Hire trucks hit rack posts, at up to 1.6 m/s. This guard stands between the thin plastic cover and the battery at the truck's left front corner. x is left of centre, y from the nose, z from the floor, in mm.

The battery fills x 207 to 407, y 163 to 399, z 290 to 600, with 8 mm rounds on its upright edges. The cover's inside runs along x 425, then at 33° from (425, 166) to (250, 53), with a 27 mm round between side and slope, then across the front, which leans back to y 57 at z 545. It slides off forward. Parts inside it come off too: blocks at the rear above z 510, a 3 mm strip all round above z 552, and a lamp in the corner above z 600.

Fixed supports: a wall with its face at y 66 and M6 threads at x 178; a post with its face at x 417 and M6 threads at y 410; both at z 370 and 470. A shelf edge lies at x 417, and 8.5 mm inside the sloping cover, at z 282 to 290. An 11 mm cable crosses the front near x 200, z 430. 300 a year.

The guard has to follow the cover closely, or it takes room from the battery. One strip of 3 mm S355, laser cut and bent twice, by 57° and 33°, runs from the post round the corner to the wall. It stays 5 mm inside the cover, but 3.5 at the rounded corner and 2 off the strip above z 552, and its side leaves 10 mm to the battery to dent into.

The slope leaves only 1.9 mm to the battery's front edge, and the shelf backs only its foot, so a blow higher up on the corner drives the guard into the battery. The guard has no room to move out. So I ask the battery's designer for a battery 10 mm shorter, 226 instead of 236, with its front at y 173 and its rear and screws where they are: that leaves 10 mm there too, and the guard keeps its shape.

Its lower edge touches the shelf's edge along the side and stands 0.5 mm off it at the corner, so a blow at its foot goes into the shelf, while the screws at wall and post hold the ends.

The top follows what slides past: z 500 along the side, 596 at the corner and 545 in front. The battery's upper end is therefore bare at the side, which I accept, since a post strikes lower down too.

The bends have 6 mm inside radius, twice the thickness, so they don't crack. A 30 mm high notch lets the cable through. Whether it survives the full-speed blow needs a test.

CAD program (CadQuery, mm):

```python
"""Battery guard. Takes a knock that passes over the bumper, and leads it into front wall, shelf and post. Here x runs to the right, so the brief's x are negative."""

from math import cos, radians, sin, tan
import cadquery as cq

HALF, NOSE, REAR = 433, 22, 440  # the shell: half width, front at its foot, rear edge
CREASE = 208
FACET = 33
CORNER_R = 30
DRAFT = 1  # of the shell's sides
WEB_X = 167
WEB_Y = 76
BULKHEAD_T = 2
WALL_T = 10
BACK = REAR - BULKHEAD_T
SHELF_Z = 282
BAR = 20
ARMOUR_X, ARMOUR_T, ARMOUR_INSET, ARMOUR_POST = 420, 3, 8, (20, 16)  # the battery's guard
ARMOUR_TOPS, ARMOUR_SCREWS_Z, ARMOUR_SCREW_X, ARMOUR_NOTCH = (500, 596, 545), (370, 470), 178, (430, 30)  # heights of its side, corner and front, under what slides off with the covers
CLEAR = {3: 3.4, 4: 4.5, 5: 5.5, 6: 6.6, 8: 9, 10: 11, 12: 13.5}


def slope(angle):
    return tan(radians(angle))


def polar(r, angle, about=(0, 0)):
    return about[0] + r * cos(radians(angle)), about[1] + r * sin(radians(angle))


def side_x(y, inset=0):
    return HALF - inset - (REAR - y) * slope(DRAFT)


def facet_x(y, inset=0):
    return CREASE + (y - NOSE - inset / cos(radians(FACET))) / slope(FACET)


def corner_y(inset=0):
    """Where the corner facet meets the side."""
    return (side_x(0, inset) - facet_x(0, inset)) / (1 / slope(FACET) - slope(DRAFT))


BEND_CENTRE = side_x(corner_y(CORNER_R), CORNER_R), corner_y(CORNER_R)  # of the round between facet and side


def facet_y(x, inset):
    return NOSE + inset / cos(radians(FACET)) + (x - CREASE) * slope(FACET)


GUARD_POST = ARMOUR_POST[0] / 2 + ARMOUR_T - ARMOUR_X, BACK - BAR - ARMOUR_POST[1] / 2
ARMOUR_Y = WEB_Y - WALL_T - ARMOUR_T


def guard_line(depth):
    """The line of the bent strip, depth below its outside."""
    x, y, inset = ARMOUR_X - depth, ARMOUR_Y + depth, ARMOUR_INSET + depth
    return [(-x, BACK - BAR), (-x, facet_y(x, inset)), (-facet_x(y, inset), y), (-WEB_X - 1, y)]


(flank, corner, front), (notch_z, notch) = ARMOUR_TOPS, ARMOUR_NOTCH
outside, inside = guard_line(0), guard_line(ARMOUR_T)
guard = (
    cq.Workplane("XY", origin=(0, 0, SHELF_Z))
    .polyline(outside + inside[::-1])
    .close()
    .extrude(corner - SHELF_Z)
)
for line, radius in ((inside, 2 * ARMOUR_T), (outside, 3 * ARMOUR_T)):
    for x, y in line[1:-1]:
        bend = cq.selectors.NearestToPointSelector((x, y, (SHELF_Z + corner) / 2))
        guard = guard.edges(bend).fillet(radius)

# the corner facet, from where it rounds into the side; its z points outward
facet_start = polar(CORNER_R, FACET - 90, BEND_CENTRE)
facet = cq.Plane(
    origin=(-facet_start[0], facet_start[1], 0),
    xDir=(cos(radians(FACET)), -sin(radians(FACET)), 0),
    normal=(-sin(radians(FACET)), -cos(radians(FACET)), 0),
)
above_flank = (
    cq.Workplane(facet)
    .workplane(offset=10)
    .moveTo(-200, flank)
    .rect(204, corner - flank, centered=False)
    .extrude(-270)
)
above_front = (
    cq.Workplane(facet)
    .workplane(offset=10)
    .moveTo(165, front)
    .rect(135, corner - front, centered=False)
    .extrude(-110)
)
guard = guard.cut(above_flank).cut(above_front)

lead = (  # the way of the charging contacts' lead
    cq.Workplane("XZ", origin=(0, ARMOUR_Y, 0))
    .center(-WEB_X, notch_z)
    .rect(140, notch)
    .extrude(-ARMOUR_T)
    .edges("|Y")
    .fillet(10)
)
front_screws = (
    cq.Workplane("XZ", origin=(0, ARMOUR_Y, 0))
    .pushPoints([(-ARMOUR_SCREW_X, z) for z in ARMOUR_SCREWS_Z])
    .circle(CLEAR[6] / 2)
    .extrude(ARMOUR_T, both=True)
)
side_screws = (
    cq.Workplane("YZ", origin=(-ARMOUR_X, 0, 0))
    .pushPoints([(GUARD_POST[1], z) for z in ARMOUR_SCREWS_Z])
    .circle(CLEAR[6] / 2)
    .extrude(ARMOUR_T, both=True)
)
guard = guard.cut(lead).cut(front_screws).cut(side_screws)

result = guard
```
